A small vehicle's steering link is carried at one end by a servo crank and at the other by this free-swinging arm, which turns 22° each way. Heights count from the shelf below: the fixed pivot is an 8 mm shoulder screw, 16 mm long in the shoulder, standing on a 1 mm shim and running in two plastic bushes, 10 mm outside with 1 mm flanges 15 mm across; 28 mm away a second such screw comes up from below, with its shim against the arm at 19 mm and its M6 thread reaching 10 mm further. The link hangs on that second screw, 16 mm wide and from 3.1 to 17 mm high, stays parallel to itself and pulls or pushes with up to 210 N along the arm; 20 arms are needed a year.

The arm must turn low on the shelf yet pass over the link, so it is stepped: a hub 13.9 mm high, then an arm 10 mm thick whose underside is 17 mm above the hub's. With two 1 mm flanges the hub takes 15.9 mm of the 16 mm shoulder, which leaves 0.1 mm of play.

The hub ends 15 mm from the pivot. At full lock its corner passes the link with about 1 mm to spare. The riser starts 10 mm from the pivot, so its 2.2 mm fillet clears the bush flange.

That leaves a riser 5 mm thick and 16 mm wide. The 210 N acts about 7.5 mm below its middle: 1.6 N m, or 24 MPa, which is little for 6061-T6. It is milled from solid, the bush bore is reamed to 10 mm, and the M6 thread goes right through.

The model, in CadQuery:

```python
"""Idler arm. It turns about the z axis; z = 0 is the hub's underside, 2 mm above the shelf."""

import cadquery as cq

EYE = 8
PIVOT = 6
SLEEVE = 8
HORN_TOP = 19
STEERING_PLATE = 10
STEERING_CRANK = 28
KING_SHOULDER = 16
SHIM = 1
KING_SEAT, KING_BLOCK = SHIM + 1, KING_SHOULDER - 2.1  # where the hub begins above the shelf, and its thickness between the two bushes' flanges

BUSH = SLEEVE + 2
IDLER_RISE, IDLER_STEP = HORN_TOP - KING_SEAT, (-10, -15)  # its arm steps up to the height of the crank
IDLER_TOP = IDLER_RISE + STEERING_PLATE
IDLER_OUTLINE = [
    (EYE, 0),
    (EYE, KING_BLOCK),
    (IDLER_STEP[0], KING_BLOCK),
    (IDLER_STEP[0], IDLER_TOP),
    (-STEERING_CRANK - EYE, IDLER_TOP),
    (-STEERING_CRANK - EYE, IDLER_RISE),
    (IDLER_STEP[1], IDLER_RISE),
    (IDLER_STEP[1], 0),
]


def edge_at(y, z):
    """Selects the edge across the arm at that corner of the outline."""
    return cq.selectors.NearestToPointSelector((0, y, z))


idler = (
    cq.Workplane("YZ")
    .polyline(IDLER_OUTLINE)
    .close()
    .extrude(EYE, both=True)
    .edges(edge_at(IDLER_STEP[0], KING_BLOCK) + edge_at(IDLER_STEP[1], IDLER_RISE))
    .fillet(2.2)
    .edges(edge_at(IDLER_STEP[0], IDLER_TOP) + edge_at(IDLER_STEP[1], 0))
    .fillet(4)
)

# the reamed bore for the bushes and the thread for the pivot
idler = (
    idler.copyWorkplane(cq.Workplane("XY", origin=(0, 0, IDLER_TOP)))
    .pushPoints([(0, 0)])
    .hole(BUSH)
    .pushPoints([(0, -STEERING_CRANK)])
    .hole(PIVOT)
)

result = idler
```
